- Closes the live side of a two-module rail breaker, 230 V and 6 kA, and carries one end of its two shafts.
- Datum: x from mid-length toward the supply end, z up from the foot, t inward from the outer side face.
- Frame: joint at t 8 mm; its lip, 1.35 mm thick and 0.75 mm in from the outline, stands 3 mm past it.
- Frame's tubes round the two lower rivets: 6.2 mm, reaching to t 3. Its round terminal-screw bosses: 9.2 mm, upright at x ±31.5, t 9, from z 41.8 to 45.
- Steel shafts, 2 mm, end at t 1.5: main (8, 49), toggle (-8.5, 62).
- Toggle drum, radius 7.3, ends at t 3.8. A loose wire link beside it, at t 3.7, must stay in its holes.
- Arc chute ends at t 1.7, rail slider at 2.8, terminal cages at 3.2.
- The trip spring's leg, at t 2.8 near the main shaft, must stay on its peg.
- The release's live yoke, x -17 to -2 and up to z 50, must be screened from the port.
- Rivet heads, 5.2 x 0.4 mm: (±18.8, 63), (-31.7, 12.2), (28.7, 10.3).
- Port: 7.2 mm at (-13.8, 56.5); its plug has 2 mm lugs, 8.1 across.
- Other modules touch the outside.
- 300,000 a year.

This cover has to insulate, hold back arc gas and act as a bearing. Injection-moulded PA6 with 30% glass, flame-retardant, does all three in one piece. The walls are 1.5 mm, and the inner features stand along the width, so the mould opens that way.

The shaft bores are 2.2 mm and blind, ending at t 1.4. At least 1.2 mm of plastic then covers the steel, even under the shallow outside panel. Bosses make the bearings 1.75 mm deep for the main shaft and 2.2 mm for the toggle shaft, which a 1.5 mm wall alone could not.

A butt joint would leave a leak path of only 1.5 mm. Where the frame has its lip, a rebate takes it and makes the path 0.75 + 3 + 0.75 = 4.5 mm.

A rib ends 0.1 mm from the link, so the link cannot leave its holes. The rivet wells sink the heads 1.4 mm, clear of the next module. Two 2.4 mm notches in the port admit the plug's lugs.

CAD program (FreeCAD, mm):

```python
"""Phase cover. x and z are the brief's; y = t - 18, so the outer side face lies at y = -18 and the joint at y = -10."""

import math

import FreeCAD as App
import Part
from FreeCAD import Vector

DRAFT, LOW_WALL = 0.5, 3  # walls up to LOW_WALL high take no draft
SIDE, NOSE, END, FOOT = 18, 22.5, 38.7, 36.8
TOP, SHOULDER, KNEE, ANKLE = 66.6, 43.3, 16.5, 10
WALL, RIB = 1.5, 1.2
INSIDE = SIDE - WALL
PHASE_FLOOR = -2.5
PHASE_SEAM = -10
RAIL_Z, RAIL_HALF, RAIL_SLOT, HOOK_X, RELIEF_X = 5.5, 17.7, 1.2, 15.9, -19.8  # 35 mm hat rail, EN 60715
LAP_IN, LAP_OUT, LAP_L = 0.6, 0.75, 3  # the frame's lip, to both sides of the phase cover's inner face
RIVETS = [(-18.8, 63), (18.8, 63), (-31.7, 12.2), (28.7, 10.3)]
RIVET_D = 4
RIVET_WELL = 6
RIVET_SEAT = 16.2
RIVET_TUBE = 6.2
PANEL, PANEL_DEPTH = (-8.2, 16.2, 9, 59.6), 0.2
VENT, VENT_Y = (34, 38, 5, 7), (-3.5, -15)
DUCT_H = 2.6
DUCT_ROOF = RAIL_Z + WALL + DUCT_H + RIB
PORT, PORT_D, PLUG_D, PLUG_RIM, PLUG_LUG, PLUG_TURN = (-13.8, 56.5), 7.2, 8.5, 0.7, 2, -15
POLE = 9
SCREW_X = 31.5
WELL_BOSS = 9.2
WELL_TOP = 45
LIP, LIP_HALF = (38, 39.5, 27.3, 33.8), 14.9
SILL, EAR_Z = 17.8, 30.7
MOUTHS = [(35, SILL, 27.3, 9), (35, 27.2, 29.9, 5.8), (36.45, 29.8, 30.8, 5.8), (38.2, 27.2, 30.8, 7), (36.45, EAR_Z, 32.7, 9)]  # from x, z, to z, width
POCKET_X, POCKET_END = 26.1, 35.45
TONGUE_Z = 26.9
TONGUE_T = 1.6
TONGUE_W = 5.6
TONGUE_TOP = TONGUE_Z + TONGUE_T
CAGE_W = 11.6
HUB, DRUM_R, DRUM_Y, CHEEK_TOP, CHEEK_R, CHEEK_Y = (-8.5, 62), 7.3, (-14.2, -4.8), 70.7, 7.8, (-16.5, -1.8)
RUN_D = 2.2
SHAFT_BOSS = 4.6
SHAFT_Y = -16.5
AXLE = (8, 49)
HUB_END = -14.7
PEG_END = -16.3
COIL_Z = 42
YOKE_X = (-17, -2)
YOKE_Z = (-5.5, 8)
RUNNER_T = 0.8
RUNNER_Z = DUCT_ROOF + 0.05 + RUNNER_T / 2
CHUTE = (-11, 1, RUNNER_Z + 0.5, 25.9)
SLIDER_Z = (2.4, RAIL_Z - RAIL_SLOT)
SLIDER_W = 9.8
SLIDER_WINGS = 12.4
SPRING_ROOM = (-34.5, -22, 4, 8.2)


def inset(root, tip, draft=None):
    """How far the draft brings a wall in on its way from y = root to y = tip."""
    if draft is None:
        draft = DRAFT if abs(tip - root) > LOW_WALL + 0.01 else 0
    return abs(tip - root) * math.tan(math.radians(draft))


def boxes(root, tip, *spans, both_ends=False, draft=None):
    """Blocks given as (x0, x1, z0, z1), drafted toward the tip."""
    d = inset(root, tip, draft)
    if both_ends:
        spans += tuple((-x1, -x0, z0, z1) for x0, x1, z0, z1 in spans)
    solids = []
    for x0, x1, z0, z1 in spans:
        low, high = sorted([(root, x0, x1, z0, z1), (tip, x0 + d, x1 - d, z0 + d, z1 - d)])
        solids.append(Part.makeWedge(low[1], low[0], low[3], high[3], high[1],
                                     low[2], high[0], low[4], high[4], high[2]))
    return solids


def discs(root, tip, d, *centres, draft=None):
    """Round pins of diameter d at the root, drafted toward the tip."""
    change = inset(root, tip, draft)
    height, direction = abs(tip - root), Vector(0, tip - root, 0)
    if change:
        return [Part.makeCone(d / 2, d / 2 - change, height, Vector(x, root, z), direction) for x, z in centres]
    return [Part.makeCylinder(d / 2, height, Vector(x, root, z), direction) for x, z in centres]


def outline(root, tip, *corners):
    """A polygon, counterclockwise in x and z, drafted toward the tip; a third number rounds that corner."""
    d = inset(root, tip)
    run = Vector(0, tip - root, 0)
    points = [Vector(c[0], root, c[1]) for c in corners]
    inward = []  # normal of the side that starts at each corner
    for i, p in enumerate(points):
        along = points[(i + 1) % len(points)] - p
        along.normalize()
        inward.append(along.cross(Vector(0, 1, 0)))

    faces, rails = [], []  # rails: lines from root to tip where each corner starts and ends
    for i, p in enumerate(points):
        a, b = inward[i - 1], inward[i]
        miter = (a + b) * (1 / (1 + a.dot(b)))
        if len(corners[i]) > 2:
            r = corners[i][2]
            centre = p + miter * r
            rail = [(centre - n * r, centre - n * (r - d) + run) for n in (a, b)]
            faces.append(Part.makeLine(*rail[0]).revolve(centre, Vector(0, -1, 0), math.degrees(a.getAngle(b))))
        else:
            rail = [(p, p + miter * d + run)]
        rails.append(rail)
    for i, rail in enumerate(rails):
        (p0, p1), (q0, q1) = rails[i - 1][-1], rail[0]
        faces.append(Part.Face(Part.makePolygon([p0, q0, q1, p1, p0])))

    ends = []
    for y in (root, tip):
        edges = [e for f in faces for e in f.Edges if all(abs(v.Y - y) < 1e-6 for v in e.Vertexes)]
        ends.append(Part.Face(Part.Wire(Part.sortEdges(edges)[0])))
    return Part.Solid(Part.Shell(faces + ends))


def pole(width):
    """The edge, on this piece's side, of something centred on the pole."""
    return -POLE - width / 2


# The solid outside that frame and covers share
case = outline(
    PHASE_FLOOR, -SIDE,
    (-FOOT, 0, 1.2), (RELIEF_X, 0, 1.5), (RELIEF_X, RAIL_Z), (RAIL_HALF, RAIL_Z), (RAIL_HALF, RAIL_Z - RAIL_SLOT),
    (HOOK_X, 3.8), (HOOK_X, 0, 1.5), (FOOT, 0, 1.2), (FOOT, ANKLE), (END, KNEE), (END, SHOULDER, 1), (NOSE, SHOULDER),
    (NOSE, TOP, 2.5), (-NOSE, TOP, 1.5), (-NOSE, SHOULDER), (-END, SHOULDER, 1), (-END, KNEE), (-FOOT, ANKLE))
lips = boxes(PHASE_FLOOR, -LIP_HALF, LIP, both_ends=True)  # lips over the wire mouths
cheek = discs(DRUM_Y[0] - 0.2, CHEEK_Y[0], 2 * CHEEK_R, (HUB[0], CHEEK_TOP - CHEEK_R))[0]  # toggle cheek
rim = [e for e in cheek.Edges if abs(e.CenterOfMass.y - CHEEK_Y[0]) < 0.01]
cheek = cheek.makeFillet(1.2, rim)
cover = case.fuse(lips + [cheek]).removeSplitter()
cover = cover.common(Part.makeBox(100, 10, 100, Vector(-50, PHASE_SEAM - 10, -10)))

# Hollow, with the upper rivet tubes, and the pockets and mouths of two terminals
foot, end, nose, shoulder = FOOT - WALL, END - WALL, NOSE - WALL, SHOULDER - WALL
cover = cover.cut(outline(
    PHASE_SEAM, -INSIDE,
    (-foot, ANKLE - 0.5), (RELIEF_X - 1, ANKLE - 0.5), (RELIEF_X - 1, RAIL_Z + WALL),
    (RAIL_HALF + WALL, RAIL_Z + WALL), (RAIL_HALF + WALL, WALL), (foot, WALL), (foot, ANKLE + 0.3), (end, KNEE + 0.3),
    (end, shoulder), (nose, shoulder), (nose, TOP - WALL, 1), (-nose, TOP - WALL, 1), (-nose, shoulder), (-end, shoulder),
    (-end, KNEE + 0.3), (-foot, ANKLE + 0.3)))
pockets = boxes(-INSIDE, PHASE_SEAM,
                (POCKET_X, POCKET_X + RIB, KNEE, shoulder + 0.5), (POCKET_X, end + 0.5, KNEE - 0.5, SILL - 0.1),
                (POCKET_END, end + 0.5, KNEE, LIP[3]), both_ends=True)
tubes = discs(-INSIDE, PHASE_SEAM, RIVET_TUBE, *RIVETS[:2])
tubes += boxes(-INSIDE, PHASE_SEAM, (RIVETS[1][0], nose + 0.5, RIVETS[1][1] - 2, TOP - 1), both_ends=True)
rails = boxes(-INSIDE, pole(CAGE_W + 0.3),  # rails that keep the cages from turning
              (POCKET_X + 0.5, 28.8, KNEE + 0.2, shoulder + 0.5), (34.2, POCKET_END + 0.2, KNEE + 0.2, shoulder + 0.5),
              both_ends=True)
cover = cover.fuse(pockets + tubes + rails).removeSplitter()
for x, z0, z1, width in MOUTHS:
    cover = cover.cut(boxes(PHASE_SEAM, pole(width), (x, END + 2, z0, z1), both_ends=True))
cover = cover.cut(boxes(PHASE_SEAM, pole(TONGUE_W + 0.2),
                        (POCKET_X - 1, POCKET_X + RIB + 0.3, TONGUE_Z - 0.05, TONGUE_TOP + 0.05), both_ends=True))

# Room for the well bosses
cover = cover.cut([Part.makeCylinder(WELL_BOSS / 2 + 0.05, WELL_TOP - SHOULDER + WALL + 0.5,
                                     Vector(x, -POLE, SHOULDER - WALL - 0.5)) for x in (SCREW_X, -SCREW_X)])

# roof of the exhaust room, and the wall that parts the contacts' room from the vent
x, z = CHUTE[0] - 0.1, CHUTE[3]
roof = outline(-INSIDE, PHASE_SEAM,
               (x, z - 0.3), (x, z + 1), (x - 1, z + 1), (x - 5, z - 3), (-POCKET_X - 0.5, z - 3),
               (-POCKET_X - 0.5, z - 3 - RIB), (x - 4.5, z - 3 - RIB), (x - 0.6, z - 0.3))
walls = boxes(-INSIDE, PHASE_SEAM,
              (RIVETS[3][0] - 0.75, RIVETS[3][0] + 0.75, RIVETS[3][1] + 2.5, KNEE),
              # shelf that screens the live yoke from the port
              (-NOSE + 1, YOKE_X[1], COIL_Z + YOKE_Z[1] + 0.1, COIL_Z + YOKE_Z[1] + 0.1 + RIB))
# pocket of the arc chute
pocket = boxes(-INSIDE, -INSIDE + 0.75, (CHUTE[0] - 1.3, CHUTE[1] + 1.3, DUCT_ROOF + 0.05, CHUTE[3] + 1.3))[0]
pocket = pocket.cut(boxes(-INSIDE, -INSIDE + 0.75, (CHUTE[0] - 0.1, CHUTE[1] + 0.1, CHUTE[2] - 0.05, CHUTE[3] + 0.1))[0])
cover = cover.fuse([roof, pocket] + walls).removeSplitter()

# The rebate for the frame's lip: it keeps arc gas in and makes the way from live metal to the outside over 6 long
play, floor, step = 0.05, RAIL_Z + WALL, RAIL_HALF + WALL
cover = cover.cut(boxes(
    PHASE_SEAM, PHASE_SEAM - LAP_L - 2 * play,
    (nose - LAP_IN, nose + LAP_OUT, shoulder, RIVETS[1][1] - 3.5 + play),
    (nose - LAP_IN, POCKET_X - 0.6 + play, shoulder - LAP_IN, shoulder + LAP_OUT),
    (-0.5 - play, 15 + play, TOP - WALL - LAP_IN, TOP - WALL + LAP_OUT),
    (RELIEF_X - play, step, floor - LAP_OUT, floor + LAP_IN),
    (step - LAP_OUT, step + LAP_IN, 2 * WALL - play, floor + LAP_IN), draft=0))
cover = cover.cut(boxes(PHASE_SEAM, VENT_Y[1], VENT))
cover = cover.cut(discs(PHASE_SEAM, DRUM_Y[0] - 0.2, 2 * DRUM_R + 0.5, HUB))
# slider's T-slot
cover = cover.cut(boxes(PHASE_SEAM, pole(SLIDER_W + 0.4),
                        (-FOOT - 1, RELIEF_X + 0.5, -1, SLIDER_Z[0] + 0.5),
                        (SPRING_ROOM[1] - 1, RELIEF_X + 0.5, 0, RAIL_Z - 0.05)))
cover = cover.cut(boxes(PHASE_SEAM, pole(SLIDER_WINGS + 0.4),
                        (-FOOT - 1, RELIEF_X + 0.5, SLIDER_Z[0] - 0.15, SLIDER_Z[1] + 0.15), SPRING_ROOM))

bearings = discs(-INSIDE, HUB_END - 0.15, SHAFT_BOSS, AXLE)  # bearings of the shafts
bearings += discs(-INSIDE, DRUM_Y[0] - 0.2, SHAFT_BOSS, HUB)
keeper = boxes(-INSIDE, DRUM_Y[0] - 0.2, (-3.5, 10, 59.2, 60.4))  # keeps the link in its holes
# keeps the trip spring's leg on its peg
ring = discs(-INSIDE, PEG_END + 0.9, 11.4, AXLE)[0]
ring = ring.cut(discs(-INSIDE, PEG_END + 0.9, 11.4 - 2 * RIB, AXLE)[0])
cover = cover.fuse(bearings + keeper + [ring]).removeSplitter()
cover = cover.cut(discs(PHASE_SEAM, SHAFT_Y - 0.1, RUN_D, HUB, AXLE, draft=0))

# Rivet seats
seats = discs(-INSIDE, -(RIVET_SEAT - RIB), RIVET_WELL + 0.8, *RIVETS[:2])
seats += discs(-INSIDE, -(RIVET_SEAT - RIB), RIVET_WELL + 2, *RIVETS[2:])
cover = cover.fuse(seats).removeSplitter()
# room for the frame's tubes
cover = cover.cut(discs(-(RIVET_SEAT - RIB), 0, RIVET_TUBE + 0.1, *RIVETS[2:], draft=-DRAFT))
cover = cover.cut(discs(-SIDE, -RIVET_SEAT, RIVET_WELL, *RIVETS))
cover = cover.cut(discs(-SIDE, 0, RIVET_D + 0.2, *RIVETS, draft=0))

# Seal hole
cover = cover.cut(discs(-SIDE, 0, 1.5, (HUB[0], CHEEK_TOP - 1.8), draft=0))

x0, x1, z0, z1 = PANEL
cover = cover.cut(outline(-SIDE, -SIDE + PANEL_DEPTH, (x0, z0, 2), (x1, z0, 2), (x1, z1, 4), (x0, z1, 2)))
cover = cover.cut(discs(-SIDE, -SIDE + PLUG_RIM, PLUG_D + 0.2, PORT))
# port with two notches for the plug's lugs
width, length = PLUG_LUG + 0.4, PLUG_D - 0.1
notches = Part.makeBox(width, WALL, length, Vector(PORT[0] - width / 2, -SIDE, PORT[1] - length / 2))
notches.rotate(Vector(PORT[0], 0, PORT[1]), Vector(0, -1, 0), PLUG_TURN)
cover = cover.cut(discs(-SIDE, -INSIDE, PORT_D, PORT) + [notches])

result = cover.removeSplitter()
Part.show(result)
```
